The last pinion in our conveyor drum motor carries the second-stage wheel and drives an internal gear on the drum. Stations are in mm along its axis from the gear housing's face:

- -12.5 to -0.5: needle bearing without inner ring, for a 12 mm journal
- 18.5 to 40.5: wheel, 20 mm bore, keyway 6 x 2.8 mm
- 41 to 42 and 76 to 77: fixed thrust washers, 22.1 mm bore; end play 0.5 mm
- 59.5 to 75.5: needle bearing without inner ring, for 22 mm
- 78 to 96: internal gear, module 1.5, 60 straight teeth, profile shift +0.6, centres 33 mm, ratio 3.75

It is inserted from the internal gear's side. Another wheel leaves it 6.8 mm of radius up to station 13.5. A fixed collar leaves 15.5 mm beyond 80, and a turning flange begins at 98.

Torque: 30 N m at 117 rpm, reversing; 120 N m in a jam. It runs in oil. Yearly need: 1,000.

Both needle bearings run directly on the shaft, so journals and teeth alike need a hard skin over a tough core. I use 16MnCr5, turned, hobbed and case-hardened, with the journals ground afterwards.

Sixty teeth at 3.75 to 1 give 16 on the pinion. At 33 mm centres it takes the internal gear's shift of +0.6, which puts the tooth roots at 22.05 mm, just clear of the 22 mm journal, so the hob can run out. I shorten the tips to 28.5 mm across. That leaves a land of about 0.66 mm, where full-height teeth would have 0.43 mm.

The teeth run from 77 to 96.5 mm and cover the internal gear throughout the end play. Their inner face runs on the thrust washer.

From there the shaft only steps down, 22, 20.02 and 12 mm, so bearing and wheel go on from one end. The wheel has 0.02 mm of press, a key seat 3.5 mm deep, a shoulder at 40.5 mm and a circlip groove at 18.5 mm. The 12 mm part extends to 15.5 mm, past the neighbouring wheel.

CAD program (CadQuery, mm):

```python
"""Output pinion."""

from math import acos, cos, degrees, pi, radians, sin, tan
import cadquery as cq

LIGHT_PRESS = 0.02
EDGE, CENTRE_DEPTH = 0.5, 3  # chamfer of turned edges, depth of centre holes
SEAT_EDGE = 0.3
WHEEL_CLIP = (19, 1.3, 1.2, 2.6, 3.5)
SECOND_KEY = (6, 6, 18, 3.5, 2.8)
OUTPUT_TEETH = (1.5, 16, 0.6, 0)
PRESSURE_ANGLE, ADDENDUM, BACKLASH = 20, 0.9, 0.06  # short tips keep a land over 0.4 modules; each gear's share of backlash
SECOND_W = 22
OUTPUT_PINION_W = 19.5
SMALL_NEEDLE = (12, 18, 12)
LARGE_NEEDLE = (22, 30, 16)
JOURNAL_D, MAIN_JOURNAL_D, JOURNAL_L = SMALL_NEEDLE[0], LARGE_NEEDLE[0], 14
THRUST_T, END_PLAY = 1, 0.5
SECOND_BORE, SECOND_SEAT_L = 20, 25
COVER_L = 76
CHAMBER = 42


def polar(r, angle):
    return r * cos(radians(angle)), r * sin(radians(angle))


def pitch_r(teeth):
    return teeth[0] * teeth[1] / 2


def tip_d(teeth):
    return round(2 * (pitch_r(teeth) + teeth[0] * (ADDENDUM + teeth[2])), 1)


SECOND_FACE = CHAMBER - THRUST_T - END_PLAY - SECOND_W
SECOND_SHOULDER = SECOND_FACE + SECOND_W
OUTPUT_SHOULDER = COVER_L + THRUST_T


def turned_blank():
    """The shaft with its chamfers and centre holes, revolved from (radius, z) points."""
    bottom, top = THRUST_T - JOURNAL_L, OUTPUT_SHOULDER + OUTPUT_PINION_W
    seat = SECOND_SHOULDER - SECOND_SEAT_L
    journal_r, main_r = JOURNAL_D / 2, MAIN_JOURNAL_D / 2
    seat_r, tip_r = (SECOND_BORE + LIGHT_PRESS) / 2, tip_d(OUTPUT_TEETH) / 2
    centre_r = CENTRE_DEPTH * tan(pi / 6)
    points = [
        (0, bottom + CENTRE_DEPTH),
        (centre_r, bottom),
        (journal_r - EDGE, bottom),
        (journal_r, bottom + EDGE),
        (journal_r, seat),
        (seat_r - SEAT_EDGE, seat),
        (seat_r, seat + SEAT_EDGE),
        (seat_r, SECOND_SHOULDER),
        (main_r - SEAT_EDGE, SECOND_SHOULDER),
        (main_r, SECOND_SHOULDER + SEAT_EDGE),
        (main_r, OUTPUT_SHOULDER),
        (tip_r - EDGE, OUTPUT_SHOULDER),
        (tip_r, OUTPUT_SHOULDER + EDGE),
        (tip_r, top - EDGE),
        (tip_r - EDGE, top),
        (centre_r, top),
        (0, top - CENTRE_DEPTH),
    ]
    return cq.Workplane("XZ").polyline(points).close().revolve(360, (0, 0, 0), (0, 1, 0))


def clip_groove(clip, face):
    """The groove of a circlip that bears on the face at z from below."""
    floor, width, _, radial, _ = clip
    return (
        cq.Workplane("XY", origin=(0, 0, face - width))
        .circle(floor / 2 + radial)
        .circle(floor / 2)
        .extrude(width)
    )


def key_seat(key, d, middle):
    width, height, length, depth, _ = key
    return (
        cq.Workplane("YZ", origin=(d / 2 - depth, 0, middle))
        .slot2D(length, width, 90)
        .extrude(height)
    )


def flank(teeth):
    """Radius and half angle along an involute tooth, from its root outward."""
    module, count, shift, _ = teeth
    alpha, r = radians(PRESSURE_ANGLE), pitch_r(teeth)
    base, root, top = r * cos(alpha), r + (shift - 1.25) * module, r + (shift + 1) * module
    thickness = 2 * r / count * (pi / 2 + 2 * shift * tan(alpha)) - BACKLASH
    start = max(base, root + 0.2 * module)
    radii = [start + (top - start) * (i / 5) ** 1.5 for i in range(6)]
    points = [(x, degrees(thickness / 2 / r + tan(alpha) - alpha - tan(acos(base / x)) + acos(base / x))) for x in radii]
    return [(root, points[0][1] + degrees(0.6 * (start - root) / root)), *points]


def tooth_gaps(teeth, z, width):
    """All that is cut from a blank to leave its teeth. A tooth lies on +x."""
    side, step = flank(teeth), 360 / teeth[1]
    gaps = (
        cq.Workplane("XY", origin=(0, 0, z))
        .circle(tip_d(teeth))
        .moveTo(*polar(side[1][0], -side[1][1]))
    )
    for i in range(teeth[1]):
        rise, fall = ([polar(r, i * step + way * a) for r, a in side] for way in (-1, 1))
        following = [polar(r, (i + 1) * step - a) for r, a in side[:2]]
        gaps = (
            gaps.spline(rise[2:], includeCurrent=True)
            .lineTo(*fall[-1])
            .spline(fall[-2:0:-1], includeCurrent=True)
            .lineTo(*fall[0])
            .lineTo(*following[0])
            .lineTo(*following[1])
        )
    return gaps.close().extrude(width)


result = (
    turned_blank()
    .cut(clip_groove(WHEEL_CLIP, SECOND_FACE))
    .cut(key_seat(SECOND_KEY, SECOND_BORE, SECOND_FACE + SECOND_W / 2))
    .cut(tooth_gaps(OUTPUT_TEETH, OUTPUT_SHOULDER, OUTPUT_PINION_W))
)
```
